- Faces the lowest strip of a wafer tool's load port, in plain view in a clean room. It lies on an aluminium bulkhead 472 mm wide and 15 mm thick; none of that may show below the front cover.
- Datum: the bulkhead's lower edge and middle.
- Two M8 x 30 wall bolts, 215 mm either side and 32 mm up, clamp it through washers 16 mm across and 1.6 mm thick. The wall's threads are 12 mm deep, and at least 8 must engage. The port is shifted ±10 mm in height on these bolts.
- Three M5 threads in the bulkhead: 43 mm up, 100 mm apart.
- The cover starts 48 mm up. Its side lips, with inner faces 234.8 mm from the middle, come within 0.5 mm of the bulkhead.
- A tray begins 73 mm up.
- 400 a year.

The wall bolts' washers press and rub on this plate whenever the port's height is set. A coating would chip there, in a clean room, so I use bare stainless 304, laser cut flat and passivated.

The bolts set the thickness. At 3 mm they engage 30 - 1.6 - 3 - 15 = 10.4 mm, between the 8 needed and the 12 available. With no plate it would be 13.4, and they would strike the bottom. Slots 29 mm long and 9 wide give the bolts 10 mm each way.

The plate is 472 mm wide up to 47.5 mm, half a millimetre below the cover. From there it runs on behind the cover to 63 mm, so the seam shows only steel. That upper part is 464 mm wide, which leaves 2.8 mm to each of the cover's lips; at full width it would hit them. Three 5.5 mm holes take the M5 screws.

CAD program (CadQuery, mm):

```python
"""Foot plate."""

import cadquery as cq


def grid(us, vs):
    return [(u, v) for u in us for v in vs]


def pair(half, middle=0):
    return (middle - half, middle + half)


def row(count, pitch, middle=0):
    return [middle + pitch * (k - (count - 1) / 2) for k in range(count)]


CLEAR = {2: 2.4, 3: 3.4, 4: 4.5, 5: 5.5, 6: 6.6, 8: 9}
SEAM = 0.5
FOOT_BOLTS = grid(pair(215), [32])  # SEMI E63, M8, 8 to 12 deep in the tool
BOLT_SLOT = 29  # sets the load height by 10 each way
WIDTH = 472
FOOT_Z = 0
FOOT_T, FOOT_TOP = 3, 63
FOOT_SCREWS = grid(row(3, 100), [43])
COVER_Z = 48

left, right = pair(WIDTH / 2)
inner_left, inner_right = pair(WIDTH / 2 - 4)

plate = (
    cq.Workplane("XZ")
    .polyline([
        (left, FOOT_Z),
        (right, FOOT_Z),
        (right, COVER_Z - SEAM),
        (inner_right, COVER_Z - SEAM),
        (inner_right, FOOT_TOP),  # runs up behind the cover
        (inner_left, FOOT_TOP),
        (inner_left, COVER_Z - SEAM),
        (left, COVER_Z - SEAM),
    ])
    .close()
    .extrude(FOOT_T)
)
plate = plate.cut(
    cq.Workplane("XZ").pushPoints(FOOT_BOLTS).slot2D(BOLT_SLOT, CLEAR[8], 90).extrude(FOOT_T)
)
plate = plate.cut(
    cq.Workplane("XZ").pushPoints(FOOT_SCREWS).circle(CLEAR[5] / 2).extrude(FOOT_T)
)

result = plate
```
